Air tubes and leads rise through a steel tube under an exhibit figure. Both sawn ends of the tube could chafe them, and this part protects one end.
- The tube is 48.3 mm outside with a 3.2 mm wall, so its bore is 41.9 mm. Its ends are square.
- The bundle is 29 mm thick, soft-skinned, and bends as it leaves the tube.
- Nothing may stand out beyond the tube's outside.
- The bundle shifts a little whenever the figure turns, eight hours a day.
- It must stay put without help from the bundle.
- Six a year.

A flanged sleeve covers the sharp inner edge and locates itself on the tube's end. PA12 is tough, and printing from powder needs no tool for six pieces. The print comes out grainy, though, and would itself rub the bundle: sand the passage and both its rounded ends smooth before fitting.

The sleeve is 41.4 mm outside and reaches 12 mm into the tube. That leaves 0.25 mm all round for glue in a tube of nominal size, but not for variation in the bore. Ordinary structural tube may be 0.5 mm under size outside and 10% over in the wall, which leaves a bore of only 40.8 mm, and welded tube has a seam inside. So measure the bore before printing, make the sleeve 0.5 mm smaller across than that, and file any seam flush over the first 12 mm. A 2 mm wall gives a 37.4 mm passage, over 8 mm wider than the bundle; in the tightest bore it is still 7 mm wider.

The flange is 2 mm thick and 44.4 mm across, so it rests on the tube's wall and stays inside its outline. The mouth is rounded to 1.5 mm and the inner end to 1 mm. The bundle thus meets no edge at either end of the sleeve.

The part in FreeCAD (millimetres):

```python
"""Post bush. Keeps the bundle off one end of the tube (the post), which lies at z = 0."""

import math
import FreeCAD as App
import Part
from FreeCAD import Vector

POST = 48.3
POST_WALL = 3.2


def outline(points):
    """A face in the XZ plane through corners (u, v) or (u, v, radius)."""
    ends = []
    for before, here, after in zip([points[-1], *points], points, [*points[1:], points[0]]):
        p, radius = Vector(here[0], 0, here[1]), here[2] if len(here) > 2 else 0
        a = (Vector(before[0], 0, before[1]) - p).normalize()
        b = (Vector(after[0], 0, after[1]) - p).normalize()
        if radius:
            half = a.getAngle(b) / 2
            back = radius / math.tan(half)
            middle = (a + b).normalize() * (radius / math.sin(half) - radius)
            ends.append([p + a * back, p + middle, p + b * back])
        else:
            ends.append([p])
    edges = []
    for corner, following in zip(ends, [*ends[1:], ends[0]]):
        if len(corner) == 3:
            edges.append(Part.Arc(*corner).toShape())
        if (following[0] - corner[-1]).Length > 1e-6:
            edges.append(Part.LineSegment(corner[-1], following[0]).toShape())
    return Part.Face(Part.Wire(edges))


def turned(*points):
    """Revolves a half section (radius, z) about z."""
    return outline(points).revolve(Vector(0, 0, 0), Vector(0, 0, 1), 360)


outside = POST / 2 - POST_WALL - 0.25
bush = turned((outside - 2, -12, 1), (outside, -12, 0.5), (outside, 0), (outside + 1.5, 0), (outside + 1.5, 2), (outside - 2, 2, 1.5))

result = bush
Part.show(result)
```
